This tube carries the two ball bearings of a small fan motor and stands upright in a moulded plastic base. Each fan has two, so we need 1,000,000 a year.

With z=0 at its foot, the bearings (3 x 7 x 3 mm) lie at z=0 to 3 and z=12.5 to 15.5. Their outer rings are 5.7 mm inside. The upper ring is glued against a stop; the lower one must slide. A coil spring, 6.7 mm outside, stands between z=3 and a stop at z=6.6 and pushes the lower ring down with 3 N. A 2.99 mm shaft runs through at up to 15,500 rpm.

Outside, plastic grips the lowest 2.3 mm and must not let go. A stator core with an 8.65 mm bore is glued on from z=7.4 to 14.4. A 7.5 mm rotor flange turns at z=16.4.

The two bearings must share one axis, so both seats are turned in a single chucking, from free-cutting C360 brass bar.

The seats are 7.02 mm, a slip fit for the 7 mm rings: enough for glue above and for sliding below. Between them a 5.5 mm land, from z=6.6 to 12.5, gives both stops. Its upper face backs the fixed ring and its lower face backs the spring. The shaft passes it with 1.25 mm to spare all round.

The outside is 8.6 mm, 0.05 mm under the core's bore. That leaves a 0.79 mm wall at the seats. A groove 0.9 mm wide and 0.2 mm deep, starting at z=0.7, lies inside the 2.3 mm that the base grips. Plastic fills it, so the tube cannot pull out, and 0.59 mm of wall remains there. Chamfers of 0.2 mm lead the bearings in, and the core on.

The model, in OpenSCAD:

```openscad
// Bearing tube.

$fn = 96;

BEARING_D = 7;
BEARING_W = 3;
SEAT_D = BEARING_D + 0.02;  // the outer ring at the rotor's end is glued in, the other slides under the spring

TUBE_D = 8.6;
TUBE_L = 15.5;
TUBE_CHAMFER = 0.2;
LAND_D = 5.5;
LAND_Z = 6.6;

// groove that locks the tube in the base
KEY_Z = 0.7;
KEY_W = 0.9;
KEY_DEPTH = 0.2;

module bearing_tube() {
    tube_r = TUBE_D / 2;
    seat_r = SEAT_D / 2;
    land_r = LAND_D / 2;

    rotate_extrude()
        polygon([
            // outside, from the base up
            [tube_r, 0],
            [tube_r, KEY_Z],
            [tube_r - KEY_DEPTH, KEY_Z],
            [tube_r - KEY_DEPTH, KEY_Z + KEY_W],
            [tube_r, KEY_Z + KEY_W],
            [tube_r, TUBE_L - TUBE_CHAMFER],
            [tube_r - TUBE_CHAMFER, TUBE_L],
            // bore, from the top down
            [seat_r + TUBE_CHAMFER, TUBE_L],
            [seat_r, TUBE_L - TUBE_CHAMFER],
            [seat_r, TUBE_L - BEARING_W],
            [land_r, TUBE_L - BEARING_W],
            [land_r, LAND_Z],
            [seat_r, LAND_Z],
            [seat_r, TUBE_CHAMFER],
            [seat_r + TUBE_CHAMFER, 0],
        ]);
}

bearing_tube();
```
